- Holds the power lead of a vacuum motor where it enters the housing, and covers the earth connection.
- Datum: centre of the 7 mm wire hole in the housing's flat top; x forwards along the lead.
- The lead, 5 diameter, leaves forwards on the centreline. Crimped on it: a flange 8.4 x 1.2 with a hexagon 5.8 across flats, 4 long, behind it. A rubber bush, 9.6 outside and 3.5 long, sits ahead of the flange.
- M2.5 threads in the housing at x = 2.7, 12.5 either side.
- Earth boss, 6 diameter and 2 high, at x = 12.4, 9.7 to the left, looking forwards. With lug and screw it stands 6.2 high; the lug, its barrel 3 across, reaches 9 back and inwards at 20 degrees, and its wire loops back from the lead.
- The hole's grommet has a loose brim, 9.4 across and lying 0.1 below the flat, that must be kept down.
- Lead load: 100 N pull or push, and twist. The lead is already connected when this piece goes on.
- Room: 36 wide, 15 high, from 20 ahead to 8 behind.
- Vacuum, 180 °C bake-outs; 300 a year.

Because the lead is already connected, everything has to open downwards. That suits milling from solid 304 in two set-ups: the outside with its screw seats, and the rooms underneath.

A cross slot 4.4 long takes bush and flange, which together measure 4.7, so the rubber is squeezed by 0.3. The slot is 8.8 high over a 9.6 bush, which squeezes the rubber by 0.8 in 4.6, or 17 %, and shuts the arch round the lead. Pull goes from the flange through the bush into a 2 mm front wall.

Behind it a 6.2 channel leads to the wire hole. The hexagon is 6.7 over its corners and can't turn in it. Side rooms take boss, lug and the earth wire's loop; the 8.8 ceiling clears the earth screw by 2.6. The flat underside still covers the grommet's brim at the back and on the side away from the earth screw, which keeps it down. Outside, the block is 23 x 31.4 x 13, with its sides sloping in above 5.3.

CAD program (build123d, mm):

```python
"""Power block.

Built on its underside. Here x runs backwards from the middle of the front face, against the datum's x; the wire hole's centre lies at x = 18, y = 0.
"""

import math
from collections import namedtuple
from build123d import *

CLEARANCE = {2.5: 2.9, 3: 3.4}
SMALL_SCREW = 2.5
BLOCK_W, BLOCK_TOP_W, BLOCK_H, BLOCK_SIDE_H, BLOCK_R, BLOCK_FRONT_R = 31.4, 24.6, 13, 5.3, 3, 0.8
BLOCK_SCREW_Y, BLOCK_SEAT_H, BLOCK_SEAT_W = 12.5, 5, 6
LEAD_H = 4.4
LEAD_ARCH_W = 5.2  # open below, so that the block comes down over the connected lead
CHAMBER_L, CHAMBER_W, CHAMBER_H, CHAMBER_R, CHAMBER_WALL, CHANNEL_W = 4.4, 10.6, 2 * LEAD_H, 1.6, 2, 6.2
FERRULE_T = 1.2
FERRULE_START = CHAMBER_WALL + CHAMBER_L - FERRULE_T
BEND_ROOM_D = 8
Block = namedtuple("Block", "x length screw corner mouth heading hole earthed")  # the lead enters at mouth and runs along heading to the hole
POWER_BLOCK = Block(69, 23, 15.3, 0, (0, 0), 0, 18, True)
EARTH_AT, EARTH_HEADING = (5.6, -9.7), 20
LUG_REACH = 9
LUG_ROOM_D, LUG_WAY_W, EARTH_ROOM_L, EARTH_ROOM_W = 6.6, 4, 9, 8


def polar(r, angle):
    return r * math.cos(math.radians(angle)), r * math.sin(math.radians(angle))


def turned(point, angle):
    c, s = polar(1, angle)
    return point[0] * c - point[1] * s, point[0] * s + point[1] * c


def in_block(block, along, across=0):
    """A point of a block's plan, measured along its lead from the mouth."""
    x, y = turned((along, across), block.heading)
    return block.mouth[0] + x, block.mouth[1] + y


def block_plan(block):
    half = BLOCK_W / 2
    far_corner = [(block.corner, half), (0, half - block.corner)] if block.corner else [(0, half)]
    with BuildSketch() as plan:
        Polygon((0, -half), (block.length, -half), (block.length, half), *far_corner, align=None)
        fillet(plan.vertices().group_by(Axis.X)[-1], BLOCK_R)
        fillet(plan.vertices().filter_by_position(Axis.X, 0, block.corner), BLOCK_FRONT_R)
    return plan.sketch


def on_lug(along):
    """A point of the power block's plan, measured along the earth lug from its eye."""
    x, y = polar(along, EARTH_HEADING)
    return EARTH_AT[0] + x, EARTH_AT[1] + y


def chamber_plan(block):
    """A cross slot for the bush and the ferrule's flange, and a channel that keeps its hexagon from turning and leads on to the hole."""
    start = CHAMBER_WALL + CHAMBER_L
    with BuildSketch() as plan:
        with Locations(in_block(block, CHAMBER_WALL + CHAMBER_L / 2)):
            RectangleRounded(CHAMBER_L, CHAMBER_W, CHAMBER_R, rotation=block.heading)
        with Locations(in_block(block, (start + block.hole) / 2)):
            SlotCenterToCenter(block.hole - start, CHANNEL_W, rotation=block.heading)
        if block.earthed:  # rooms for the earth screw, the lug's barrel and the loop of its core
            with Locations(EARTH_AT):
                Circle(LUG_ROOM_D / 2)
            with Locations(on_lug(LUG_REACH / 2 + 1)):
                SlotCenterToCenter(LUG_REACH + 2, LUG_WAY_W, rotation=EARTH_HEADING)
            with Locations((block.hole + (CHANNEL_W - EARTH_ROOM_L) / 2, (CHANNEL_W / 2 - EARTH_ROOM_W) / 2)):
                RectangleRounded(EARTH_ROOM_L, EARTH_ROOM_W + CHANNEL_W / 2, CHAMBER_R)
        else:  # room for the cores' bend
            with Locations(in_block(block, block.hole)):
                Circle(BEND_ROOM_D / 2)
    return plan.sketch


block = POWER_BLOCK

side = [(BLOCK_W / 2, 0), (BLOCK_W / 2, BLOCK_SIDE_H), (BLOCK_TOP_W / 2, BLOCK_H)]
with BuildPart() as body:
    with BuildSketch(Plane.YZ):
        Polygon(*side, *[(-y, z) for y, z in reversed(side)], align=None)
    extrude(amount=block.length)
    extrude(block_plan(block), BLOCK_H, mode=Mode.INTERSECT)
    extrude(chamber_plan(block), CHAMBER_H, mode=Mode.SUBTRACT)
    with BuildSketch(Plane((*block.mouth, 0), x_dir=(0, 0, 1), z_dir=(*polar(1, block.heading), 0))):  # arch for the lead
        SlotCenterToCenter(2 * LEAD_H, LEAD_ARCH_W)
    extrude(amount=FERRULE_START, mode=Mode.SUBTRACT)
    with BuildSketch(Plane.XY.offset(BLOCK_SEAT_H)):  # seats of the screw heads, open to the side
        with Locations(*[(block.screw, side * (BLOCK_SCREW_Y + BLOCK_SEAT_W / 2)) for side in (1, -1)]):
            SlotCenterToCenter(BLOCK_SEAT_W, BLOCK_SEAT_W, rotation=90)
    extrude(amount=BLOCK_H, mode=Mode.SUBTRACT)
    with Locations(*[(block.screw, side * BLOCK_SCREW_Y) for side in (1, -1)]):
        Hole(CLEARANCE[SMALL_SCREW] / 2)

result = body.part
```
